- Job: carry the controls in the nose of a driverless vehicle, recessed behind its front wall.
- Datum: top of the base plate, on the midline, at the wall's outer face. Positions are (left, up).
- Wall, 1.5 mm thick, with openings: two of 70 × 106 mm at (±100, 74), one of 112 × 32 mm at (0, 40).
- Eight 22 mm devices: stop (−100, 52); main switch (100, 58); buttons (−117, 103), (−83, 103), (100, 105); sockets (0, 40), (±36, 40).
- Heads are up to 23 mm tall. They may stand 3 mm at most in front of the datum.
- A scanner 76 mm wide passes through the panel's plane from 93 mm up. Its bracket has M3 threads at (±26, 65) and (±26, 77).
- Base plate: M5 threads 56 mm behind the datum, at 0 and ±110.
- A roof lies 136.5 mm up.
- Load: 250 N on the stop button.
- 400 a year.

The tallest head sets the depth: 23 mm less the 3 mm allowed means a face at least 20 mm back. It stands 21 mm back.

One laser-cut blank of 3 mm S235, bent and painted, makes the face, a foot and two cheeks. The cheeks run forward to 1.5 mm behind the wall and stand just outside its openings, where they screen the wiring beside the panel from fingers in a recess.

The foot is 254 mm wide, with three 5.5 mm holes. A 250 N blow 52 mm up gives 13 N m. The stop button stands only 27 mm in from the foot's end, so only 27 mm of the bend to each side of it is counted: 13,000 / (54 × 3² / 6) = 160 MPa, under the 235 MPa at which S235 yields.

The panel is 282 mm wide and ends 134 mm up, 2.5 mm under the roof. Eight 22.3 mm holes take the devices. A notch 84 mm wide, open at the top from 88 mm up, lets the scanner in from above with 4 mm on each side. Four 3.4 mm holes below it hold the scanner's bracket.

CAD program (build123d, mm):

```python
"""Control panel. x forward, y left, z up; the brief's datum lies at (450, 0, 32)."""

from functools import cache
from build123d import *

BODY_L = 900
END = BODY_L / 2
BASE_Z, FRAME_T = 22, 10
FLOOR = BASE_Z + FRAME_T
SKIN = 1.5
PORT_Z = 72
PORT_PITCH = 36
SCANNER_Z = 125
SCANNER_W = 76
PANEL_X, PANEL_T, PANEL_HALF, PANEL_TOP, PANEL_HOLE = 429, 3, 141, 166, 22.3
PANEL_SCREWS, SCANNER_BRACKET_SCREWS = ((394, -110), (394, 0), (394, 110)), (26, (97, 109))
FRONT_STOP_AT, SWITCH_AT, BUTTONS_AT = (-100, 84), (100, 90), ((-117, 135), (-83, 135), (100, 137))
CLEAR = {3: 3.4, 4: 4.5, 5: 5.5, 6: 6.6, 8: 9}


def outline(points):
    """A flat face through corners (x, y) or (x, y, radius)."""
    with BuildSketch(mode=Mode.PRIVATE) as sketch:
        Polygon(*[p[:2] for p in points], align=None)
        for x, y, r in (p for p in points if len(p) > 2):
            fillet(sketch.vertices().sort_by_distance((x, y, 0))[0], r)
    face = sketch.face()
    return face if face.normal_at().Z > 0 else -face


def folded(points, t, r):
    """The section of a bent strip: its first face runs through points, the metal lies to the left, r is the inside radius."""
    way = [(Vector(b) - Vector(a)).normalized() for a, b in zip(points, points[1:])]
    first, second = [], []
    for k, p in enumerate(points):
        a, b = way[max(k - 1, 0)], way[min(k, len(way) - 1)]
        q = Vector(p) + Vector(-a.Y - b.Y, a.X + b.X) * (t / (1 + a.dot(b)))
        turn = a.cross(b).Z
        first.append((*p, r + t * (turn > 0)) if abs(turn) > 1e-6 else tuple(p))
        second.append((q.X, q.Y, r + t * (turn < 0)) if abs(turn) > 1e-6 else (q.X, q.Y))
    return outline(first + second[::-1])


def turned(points):
    """A solid of revolution about z through (radius, z) or (radius, z, chamfer)."""
    line = []
    for k, p in enumerate(points):
        here = Vector(p[:2])
        near = (points[k - 1], points[(k + 1) % len(points)])
        line += [tuple(here + (Vector(q[:2]) - here).normalized() * p[2])[:2] for q in near] if len(p) > 2 else [p]
    with BuildPart(mode=Mode.PRIVATE) as part:
        revolve(Plane.XZ * outline(line), Axis.Z)
    return part.part


def drilling(d, depth, mouth=0, point=False, head=None):
    """What a hole takes away below z = 0: mouth is its chamfer, head a counterbore's (diameter, depth)."""
    top = [(head[0] / 2, 0), (head[0] / 2, -head[1]), (d / 2, -head[1])] if head else [(d / 2 + mouth, 0), (d / 2, -mouth)] if mouth else [(d / 2, 0)]
    return turned([(0, 0), *top, (d / 2, -depth), (0, -depth - 0.18 * d * point)])


def from_below(points, z):
    return [Pos(x, y, z) * Rot(180, 0, 0) for x, y in points]


def copies_at(shape, places):
    return [shape.moved(place) for place in places]


def strip(points, t, y0, y1, r=None):
    """A bent strip from y0 to y1, whose section in x and z is as for folded()."""
    with BuildPart(mode=Mode.PRIVATE) as part:
        extrude(Plane.XZ.offset(-y1) * folded(points, t, r or t), y1 - y0)
    return part.part


PANEL_BACK = PANEL_X - PANEL_T
PORTS = [(k * PORT_PITCH, PORT_Z) for k in (-1, 0, 1)]
PANEL_DEVICES = [FRONT_STOP_AT, SWITCH_AT, *BUTTONS_AT, *PORTS]
SCANNER_BRACKET_HOLES = [(side * SCANNER_BRACKET_SCREWS[0], z) for side in (-1, 1) for z in SCANNER_BRACKET_SCREWS[1]]


@cache
def make_control_panel():
    """The back of the nose's recesses, with a cheek on each side and a foot."""
    front, foot = END - SKIN - 1.5, PANEL_HALF - 14
    with BuildPart() as panel:
        extrude(Plane.XY.offset(FLOOR + 12) * folded([(front, PANEL_HALF), (PANEL_BACK, PANEL_HALF), (PANEL_BACK, -PANEL_HALF), (front, -PANEL_HALF)], PANEL_T, PANEL_T), PANEL_TOP - FLOOR - 12)
        add(strip([(PANEL_SCREWS[0][0] - 9, FLOOR), (PANEL_X, FLOOR), (PANEL_X, FLOOR + 12)], PANEL_T, -foot, foot))
        with BuildSketch(Plane.YZ.offset(PANEL_BACK)):
            with Locations(*PANEL_DEVICES):
                Circle(PANEL_HOLE / 2)
            with Locations(*SCANNER_BRACKET_HOLES):
                Circle(CLEAR[3] / 2)
            with Locations((0, SCANNER_Z - 5)):
                RectangleRounded(SCANNER_W + 8, 100, 4, align=(Align.CENTER, Align.MIN))
        extrude(amount=PANEL_T, mode=Mode.SUBTRACT)
        add(copies_at(drilling(CLEAR[5], PANEL_T), from_below(PANEL_SCREWS, FLOOR)), mode=Mode.SUBTRACT)
    return panel.part


result = make_control_panel()
```
